A tester's head hangs on this carriage and travels sideways. Zero is the head's middle (x), the screw's height (z) and the guide blocks' faces (y, forward).

- Blocks: centres x -54 and 20, z ±29.5, 27 mm high, four M3 each, 15 × 20 mm apart. The lower rail is the master.
- Ball nut: axis y 20, flange face at x -74 pointing left, body 24 mm across and 40 long, four M4 on a 32 mm circle.
- Two arms in front: M4 at x -35, 0, 35 and 4 mm dowels at x ±20, at z 33 and -33.
- Limit flag on the rear face: M3 at x -51.5 and -42.5, z -11.

At the right-hand stop, a fixed bearing support 30 mm high, centred on the screw, reaches with its rubber stop to x -34; its motor wall, 60 mm high, begins at x 43. Room: z -45.5 to 44.5, y up to 50. The probe, 174 mm ahead, pushes up with 600 N at worst; the nut drives with 361 N, or 1,080 N at peak. Yearly need: 150.

The fixed support decides the shape. A plain plate would stop against it long before the nut does, so I fork the carriage: a slot 32 mm high runs in from the right to x -36 and passes the support with 1 mm above and below. The nut's boss fills the closed end, 38 mm long and 31 mm high, between the two rows of blocks.

The probe's 600 N at 174 mm makes 104 N·m. Over arms 66 mm apart that is 1,580 N each, or 530 N per M4 screw. The arm screws lie only 3.5 mm from the rails' lines, so the 10.5 mm plate hardly bends between them.

Along the bottom a ledge reaches 2 mm back against the sides of the master rail's blocks and sets the carriage square without measuring. Pressed dowels do the same for the arms. Boss, ledge and plate are milled from one piece of 6061, which keeps the nut's bore true to the block faces.

The part in build123d (millimetres):

```python
"""X carriage. Lies on the four blocks, forked to pass the fixed bearing support, with the nut's boss at its left end. Forward is -y here: the brief's y 20 is y -20"""

import math
from build123d import *

RIGHT = (1, 0, 0)
BACK = (0, 1, 0)
FORTH = (0, -1, 0)
UP = (0, 0, 1)
BOTH = (-1, 1)
PITCH = {3: 0.5, 4: 0.7, 5: 0.8, 6: 1, 8: 1.25}
CORE = {3: 2.5, 4: 3.3, 5: 4.2, 6: 5, 8: 6.8}
CLEAR = {3: 3.4, 4: 4.5, 5: 5.5, 6: 6.6, 8: 9}
HEAD_ROOM = {3: 6, 4: 7.5, 5: 9.5, 6: 11}
DOWEL_PRESS = 3.97
LEAD_IN = 0.5
AXIS_H = 33
SCREW_D = {"X": 12, "Y": 16, "Z": 12}
NUT = {12: (24, 40, 30, 32, 4), 16: (28, 48, 40, 38, 5)}  # DIN 69051 nut: body, flange, flats, hole circle, screw
MGN12 = (12, 8, 25, 27, 34.7, 13, 3, 15, 20, 3.5)
BLOCK_SINK = 3.5
FLAG_SCREW = (4.5, 11)
X_RAIL_Z = 29.5
X_BLOCKS = (-54, 20)
CARRIAGE_X, CARRIAGE_H, CARRIAGE_T, CARRIAGE_BOSS, CARRIAGE_GAP, CARRIAGE_FLAG = (-74, 40), 87, 10.5, (38, 40), 32, -47
CARRIAGE_LEDGE, ARM_DOWEL_X = (1.5, 2), 20  # the ledge lies against the master rail's blocks, and two dowels place each arm
ARM_SCREW_XS = (-35, 0, 35)
ARM_SCREW_Z = 33


def facing(points, way):
    """A place at each point, with its z axis along way."""
    return [Plane(origin=p, z_dir=way).location for p in points]


def frame(origin, x, z):
    return Plane(origin=origin, x_dir=x, z_dir=z).location


def about(width, middle=0):
    return middle - width / 2, middle + width / 2


def block(x, y, z, mode=Mode.ADD):
    with Locations((sum(x) / 2, sum(y) / 2, sum(z) / 2)):
        Box(abs(x[1] - x[0]), abs(y[1] - y[0]), abs(z[1] - z[0]), mode=mode)


def patch(x, y, radius=0, mode=Mode.ADD):
    size = abs(x[1] - x[0]), abs(y[1] - y[0])
    with Locations((sum(x) / 2, sum(y) / 2)):
        RectangleRounded(*size, radius, mode=mode) if radius else Rectangle(*size, mode=mode)


def rod(points, way, d, length, mode=Mode.ADD):
    with Locations(*facing(points, way)):
        Cylinder(d / 2, length, align=(Align.CENTER, Align.CENTER, Align.MIN), mode=mode)


def cone(points, way, d0, d1, length, mode=Mode.ADD):
    with Locations(*facing(points, way)):
        Cone(d0 / 2, d1 / 2, length, align=(Align.CENTER, Align.CENTER, Align.MIN), mode=mode)


def drill(points, way, d, depth):
    rod(points, way, d, depth, Mode.SUBTRACT)


def tap(points, way, m, depth):
    """Blind tapped holes, drilled two pitches deeper than their thread."""
    drill(points, way, CORE[m], depth + 2 * PITCH[m])
    drill(points, way, m, depth)


def counterbore(points, way, m, through, sink):
    drill(points, way, CLEAR[m], through)
    drill(points, way, HEAD_ROOM[m], sink)


def seat(points, way, d, depth):
    """A reamed or bored seat with its lead-in."""
    drill(points, way, d, depth)
    cone(points, way, d + 2 * LEAD_IN, d, LEAD_IN, Mode.SUBTRACT)


def square(half, x=0):
    """Four points round the x axis."""
    return [(x, a * half, b * half) for a in BOTH for b in BOTH]


def nut_holes(d, x=0):
    return square(NUT[d][3] / 2 * math.cos(math.pi / 4), x)


def block_holes(guide, along, across):
    return [(u + a * guide[7] / 2, v + b * guide[8] / 2) for u in along for v in across for a in BOTH for b in BOTH]


def nut_seat(at, way, across, d, depth):
    place = frame(at, way, across)
    seat([at], way, NUT[d][0], depth)
    tap([(place * Pos(p)).position for p in nut_holes(d)], way, NUT[d][4], 11.5)


left, right = CARRIAGE_X
fork, axis, ledge = left + CARRIAGE_BOSS[0], MGN12[5] - AXIS_H, -X_RAIL_Z - MGN12[3] / 2
with BuildPart() as carriage:
    with BuildSketch(Plane.XZ):
        patch(CARRIAGE_X, about(CARRIAGE_H))
        patch((fork, right + 10), about(CARRIAGE_GAP), 5.5, Mode.SUBTRACT)
    extrude(amount=CARRIAGE_T)
    block(CARRIAGE_X, (-CARRIAGE_T, CARRIAGE_LEDGE[1]), (ledge - CARRIAGE_LEDGE[0], ledge))
    block((left, fork), (-CARRIAGE_BOSS[1], 0), about(CARRIAGE_GAP - 1))
    nut_seat((left, axis, 0), RIGHT, UP, SCREW_D["X"], CARRIAGE_BOSS[0])
    counterbore([(x, -CARRIAGE_T, z) for x, z in block_holes(MGN12, X_BLOCKS, about(2 * X_RAIL_Z))], BACK, 3, CARRIAGE_T, BLOCK_SINK)
    drill([(x, 0, s * ARM_SCREW_Z) for x in ARM_SCREW_XS for s in BOTH], FORTH, 4, CARRIAGE_T)
    seat([(a * ARM_DOWEL_X, -CARRIAGE_T, b * ARM_SCREW_Z) for a in BOTH for b in BOTH], BACK, DOWEL_PRESS, CARRIAGE_T)
    tap([(CARRIAGE_FLAG + s * FLAG_SCREW[0], 0, -FLAG_SCREW[1]) for s in BOTH], FORTH, 3, 6)

result = carriage.part
```
